On a floor-cleaning robot this bracket hangs the right drive wheel from the chassis, whose underside is 125 mm above the axle. Measured from the axle's centre on the bracket's outer face, the tyre's middle is 53 mm outboard; the fixed axle is 20 mm across with two upright flats 17 mm apart, a 30 mm shoulder outside and an M20 nut inside, and a wheel guard takes two M6 screws on a face 81 mm behind, 28 mm inboard, 13 mm below and 9 mm above. It carries up to 1,250 N upward and 25 N m of motor torque in splashing water, a brush deck comes within 45 mm ahead of the axle, and 1,000 are made yearly.

The wheel stands outboard, so its load tries to swing the bracket's foot outward. A flat 8 mm plate would bear that but spring. Two flanges turned 42 mm inward make it a channel 123 mm wide, and about 1,250 N × 65 mm = 81 N m then gives only some 12 MPa at the axle hole.

The flats carry the motor's torque. Their hole is 20.3 mm across and 17.3 mm between flats. In 8 mm of steel, 25 N m on a lever of 7 mm presses with about 25,000 / 7 / (5.3 × 8) = 84 MPa on average, before the nut's friction helps.

It is laser cut from S235 and bent twice, with 12 mm inside radii, then welded under the chassis and powder coated. The rear flange doubles as the guard's seat, with two M6 threads cut straight into it. The bracket ends 25 mm below the axle, well clear of the floor.

The model, in FreeCAD:

```python
"""Right wheel bracket. In the middle of its axle hole; x points outward."""

import math
import FreeCAD as App
import Part
from FreeCAD import Vector

WHEEL_R = 75
WEB_X, WEB_Y, WEB_FOOT, WEB_T = 192, (-81, 42), 50, 8  # wheel brackets
AXLE_FLATS = 17
BASE_Z = 200


def block(depth, y0, y1, x1, radius):
    """An upright block behind x1, with its two corners at x1 rounded."""
    box = Part.makeBox(depth, y1 - y0, BASE_Z - WEB_FOOT, Vector(x1 - depth, y0, WEB_FOOT - WHEEL_R))
    corners = [e for e in box.Edges if e.BoundBox.ZLength > 1 and abs(e.CenterOfMass.x - x1) < 0.01]
    return box.makeFillet(radius, corners)


GUARD_SCREWS = [(164, 62), (164, 84)]

outside = block(42, WEB_Y[0], WEB_Y[1], 0, 2.5 * WEB_T)
inside = block(42 - WEB_T, WEB_Y[0] + WEB_T, WEB_Y[1] - WEB_T, -WEB_T, 1.5 * WEB_T)
web = outside.cut(inside)

r = 10.15
y = (AXLE_FLATS + 0.3) / 2
z = math.sqrt(r**2 - y**2)
x = -WEB_T - 1
hole = Part.Wire([
    Part.Arc(Vector(x, y, z), Vector(x, 0, r), Vector(x, -y, z)).toShape(),
    Part.LineSegment(Vector(x, -y, z), Vector(x, -y, -z)).toShape(),
    Part.Arc(Vector(x, -y, -z), Vector(x, 0, -r), Vector(x, y, -z)).toShape(),
    Part.LineSegment(Vector(x, y, -z), Vector(x, y, z)).toShape(),
])
cuts = [Part.Face(hole).extrude(Vector(WEB_T + 2, 0, 0))]

for x, z in GUARD_SCREWS:
    cuts.append(Part.makeCylinder(3, WEB_T + 1, Vector(x - WEB_X, WEB_Y[0] - 0.5, z - WHEEL_R), Vector(0, 1, 0)))

result = web.cut(cuts)
Part.show(result)
```
